- Closes the moulded case of a drone's power board against spray and hosing.
- Datum: the middle of the case's opening; x fore and aft, y across.
- Gasket: closed-cell foam, 3 mm thick, in a band 6 mm wide whose outer edge measures 89 × 255 mm, with rounded corners.
- Screws: M4, button heads 7.6 mm across, at (−46, ±38), (46, ±38) and (−14, ±129). All lie partly outside the gasket's edge.
- Round each screw the case has a stop, 7 mm across and 2 mm high, on which the lid rests.
- Opened for service with a hand tool, and refitted many times.
- Needed: 400 a year.

The case already holds the stops that limit the squeeze, so the lid can be a flat plate. The foam goes from 3 to 2 mm, a third of its thickness, as long as the stops hold. They are glass-filled nylon, and each has only 23 mm² under the lid. At 0.5 N m a screw presses on it with about 0.6 kN, or 28 MPa; at 3 N m it would be 166 MPa, which crushes it. So the screws are tightened to 0.5 N m.

I cut it from 2 mm 5052 sheet by laser and anodise it. A flat sheet needs no tool at 400 a year, and metal doesn't creep under the screws as a thin plastic lid would.

The outline follows the gasket's outer edge, so the whole band is covered. At the six screws it swells into ears of 4.5 mm radius, just wider than the heads. The holes are 4.5 mm, which lets all six screws start without forcing.

The longest gap between neighbouring screws is 109 mm, from (46, 38) to (−14, 129), and again from (46, −38) to (−14, −129). If the plate bows anywhere it will be there, so those two corners are the ones to watch in a hose test.

The part in CadQuery (millimetres):

```python
"""Case lid. The middle of the case's opening is at x = 399, y = 0; the lid's underside is at z = 0."""

import cadquery as cq

CASE_X = (358, 440)
CASE_Y = 124
CASE_R = (7, 12)
CASE_FLANGE = (3.5, 3)
CASE_POSTS = [(353, 38), (445, 38), (385, 129)]
CASE_EAR = 4.5
CASE_LID = 2
SIDES = (-1, 1)

CASE_SCREWS = [(x, j * y) for x, y in CASE_POSTS for j in SIDES]


def case_flange(thickness):
    rim = CASE_FLANGE[0]
    ears = cq.Workplane("XY").pushPoints(CASE_SCREWS).circle(CASE_EAR).extrude(thickness)
    return (
        cq.Workplane("XY")
        .center(sum(CASE_X) / 2, 0)
        .rect(CASE_X[1] - CASE_X[0] + 2 * rim, 2 * (CASE_Y + rim))
        .extrude(thickness)
        .edges("|Z and <X")
        .fillet(CASE_R[0] + rim)
        .edges("|Z and >X")
        .fillet(CASE_R[1] + rim)
        .union(ears)
    )


def make_case_lid():
    return (
        case_flange(CASE_LID)
        .faces(">Z")
        .workplane(origin=(0, 0, 0))
        .pushPoints(CASE_SCREWS)
        .hole(4.5)
    )


result = make_case_lid()
```
